We need a post that takes a fibre cord's pull into a plug's plastic rear body: 50 N from the yarn plus 5 N from a spring. All distances are from the plug's nose, in mm.

The spring, 2.4 outside and 1.7 inside, sits on your front face at 11.2. Plastic is moulded round you from there to 18.4; it is 4.47 square up to 13.6 and 3.8 square behind. Next comes a collar with a 3.2 hole, to 19.0. A soft sleeve covers 19.0 to 27.5. It is crimped to a 3.0 bore over 0.44 mm² of aramid yarn, from 19.9 to 23.6, and to a 2.8 bore from 24.4 on, over the cord's jacket, which is 3.0 outside and, with its yarn, 0.5 thick.

Through your middle slide a 0.9 buffered fibre and, as far as 16.2, a 1.3 tube. Neither crimp may pinch them. Quantity: 1.2 million a year.

Free-machining brass C360 suits a small part with rings and grooves, turned from bar in one chucking. The 1.45 mm bore clears the 1.3 mm tube and has a small chamfer at its front mouth. With a 2.4 mm shank the section is 2.9 mm², so the yarn's 50 N gives 17 MPa.

A 2.9 mm ring, 1.2 mm long and knurled, anchors the post in the thicker plastic ahead of 13.6 mm. Three ridges, also 2.9 mm, hold the yarn. Under the 3.0 mm crimp they leave 0.46 mm² for 0.44 mm² of aramid, and the grooves between them give the sleeve somewhere to be dented.

Behind the ridges a 2.1 mm stem goes inside the jacket. It leaves 0.35 mm for jacket and yarn under the second crimp, and its 0.33 mm wall keeps that crimp off the fibre. The tip tapers to 1.9 mm to enter the jacket.

The model, in FreeCAD:

```python
"""Crimp post."""

import FreeCAD as App
import Part
from FreeCAD import Vector

LEAD = 0.1
FLANGE_END = 4.9
SPRING_FITTED = 6.3
SEAT_X = FLANGE_END + SPRING_FITTED
POST_X, POST_END, POST_D, PASSAGE_D = SEAT_X, 27.5, 2.4, 1.45
STEM_D, STEM_TIP_D, STEM_LEAD = 2.1, 1.9, 0.3
ANCHOR_X, ANCHOR_L = 12.4, 1.2
RIDGES, RIDGE_D, RIDGE_L, RIDGE_PITCH, RIDGE_END = 3, 2.9, 0.6, 1.4, 23.6


def ring(x0, x1, d):
    """A round bar along x."""
    return Part.makeCylinder(d / 2, x1 - x0, Vector(x0, 0, 0), Vector(1, 0, 0))


def cone(x0, x1, d0, d1):
    """A tapered round bar along x."""
    return Part.makeCone(d0 / 2, d1 / 2, x1 - x0, Vector(x0, 0, 0), Vector(1, 0, 0))


def post_outside():
    """A shank with a ring that anchors it in the plastic, ridges that hold the yarn, and a stem inside the jacket. The ring's knurl is not drawn."""
    post = ring(POST_X, RIDGE_END, POST_D)
    parts = [
        ring(ANCHOR_X, ANCHOR_X + ANCHOR_L, RIDGE_D),
        ring(RIDGE_END, POST_END - STEM_LEAD, STEM_D),
        cone(POST_END - STEM_LEAD, POST_END, STEM_D, STEM_TIP_D),
    ]
    ridge = ring(RIDGE_END - RIDGE_L, RIDGE_END, RIDGE_D)
    for k in range(RIDGES):
        parts.append(ridge.translated(Vector(-k * RIDGE_PITCH, 0, 0)))
    return post.multiFuse(parts).removeSplitter()


result = (
    post_outside()
    .cut(ring(POST_X, POST_END, PASSAGE_D))
    .cut(cone(POST_X, POST_X + LEAD, PASSAGE_D + 2 * LEAD, PASSAGE_D))
    .removeSplitter()
)
Part.show(result)
```
